The fixed end of an upright drag chain, which feeds a fast robot arm, has to hang below a sheet cover; 400 hangers a year are wanted. The cover offers four M5 clearance holes, and from the lower left one, seen from the chain's side, in millimetres across and up, they lie at (0,0), (70,0), (0,101) and (70,101), with the cover's top edge at 113. At 79 across, the cover's right edge is folded 16 mm toward the chain. The chain's end bracket takes M5 screws at (22,−220) and (50,−220), in a plane 14 mm inside the cover's inner face; from there the chain, 50 mm wide and 28 mm deep, rises along that plane, and it tugs with about 40 N up or down.

The chain starts 220 mm below the nearest screw, so this is a long tongue that must not swing sideways. I bend a channel from 2 mm DC01: 86 mm wide, with 28 mm flanges toward the chain. The flanges stiffen it and keep the rising chain from wandering. The 50 mm chain has about 16 mm to the flange on either side. Beside the clinch nuts of the four upper screws, which stand 2 mm out of the sheet, it has only about 7 mm on the left and 5 mm on the right, so there the nuts stop it first.

It is 356 mm long, from the cover's top edge to 23 mm below the chain's screws. The sheet takes up 2 of the 14 mm between cover and chain, and plain 12 mm spacers on the four upper screws take up the rest.

Once the hanger is in place, nobody can hold a nut behind it. All six holes are therefore 6.4 mm, for M5 clinch nuts, and every screw can be turned from its open side. The laser cuts the blank, two parallel bends shape it, and it is powder coated. The four upper holes end only 0.8 mm from the bends, which would pull them oval and spoil the nuts' grip. The laser therefore cuts these four as 4 mm pilots, and they are drilled to 6.4 mm after bending, before the coating.

CAD program (FreeCAD, mm):

```python
"""Chain hanger.

Seen from the chain's side, x runs across and z up; the cover's lower left hole is at x = 24, z = 545.
The cover's inner face is at y = 186, and the chain lies toward -y.
"""

import FreeCAD as App
import Part
from FreeCAD import Vector

CLINCH_HOLE = {4: 5.4, 5: 6.4}
BLOCK = {20: (30, 4.6, 44, 77.5, 50.5, 36, 32, 6), 25: (40, 5.5, 48, 84, 58, 35, 35, 8)}
SEAT = {20: (25, 8, 4, 4), 25: (30, 10, 5, 5)}
PLATE_T = 15  # carriage plate, slide plates and decks
CROSS_X = (-259, -179)
CROSS_RAIL_X = CROSS_X[1] + SEAT[20][2]
SLIDE_X = CROSS_RAIL_X + BLOCK[20][0]
SLIDE_FACE = SLIDE_X + PLATE_T
SLIDE_V = (-25, 186)
PULLEY_COVER_Z = (533, 658)
HANGER_SCREWS, SPACER_L = [(x, z) for z in (545, 646) for x in (24, 94)], 12
STAGE_D = 40
STAGE_X = [SLIDE_FACE + BLOCK[20][0] + k * (STAGE_D + BLOCK[20][0]) for k in range(3)]
CHAIN = {"Wide": (35, 36, 65, 31.5), "Narrow": (32, 28, 50, 34)}
CHAIN_TONGUE = 24
Y = Vector(0, 1, 0)


def tongue_holes(size):
    """The two screws of a chain's end link: along the chain from its pin, and across."""
    pitch, _, width, _ = CHAIN[size]
    return [(pitch + CHAIN_TONGUE / 2, side * (width / 2 - 11)) for side in (-1, 1)]


def chain_screws():
    """Where the screws of the arm chain's fixed end link meet the hanger, in x and z."""
    x, z = STAGE_X[2] + STAGE_D / 2, 369
    return [(x + over, z - along) for along, over in tongue_holes("Narrow")]


def rounded_block(x0, x1, y0, y1, z0, z1, radius):
    """A block with its two upright edges at y1 rounded."""
    block = Part.makeBox(x1 - x0, y1 - y0, z1 - z0, Vector(x0, y0, z0))
    edges = [e for e in block.Edges if e.BoundBox.ZLength > 1 and abs(e.CenterOfMass.y - y1) < 1e-3]
    return block.makeFillet(radius, edges)


t = 2
face = SLIDE_V[1] - SPACER_L
bottom, top = 302, PULLEY_COVER_Z[1]

outside = rounded_block(16, 102, face - 28, face, bottom, top, 2 * t)
inside = rounded_block(16 + t, 102 - t, face - 28, face - t, bottom, top, t)
hanger = outside.cut(inside)

holes = [Part.makeCylinder(CLINCH_HOLE[5] / 2, t, Vector(x, face, z), -Y) for x, z in HANGER_SCREWS + chain_screws()]
hanger = hanger.cut(holes)

result = hanger
Part.show(result)
```
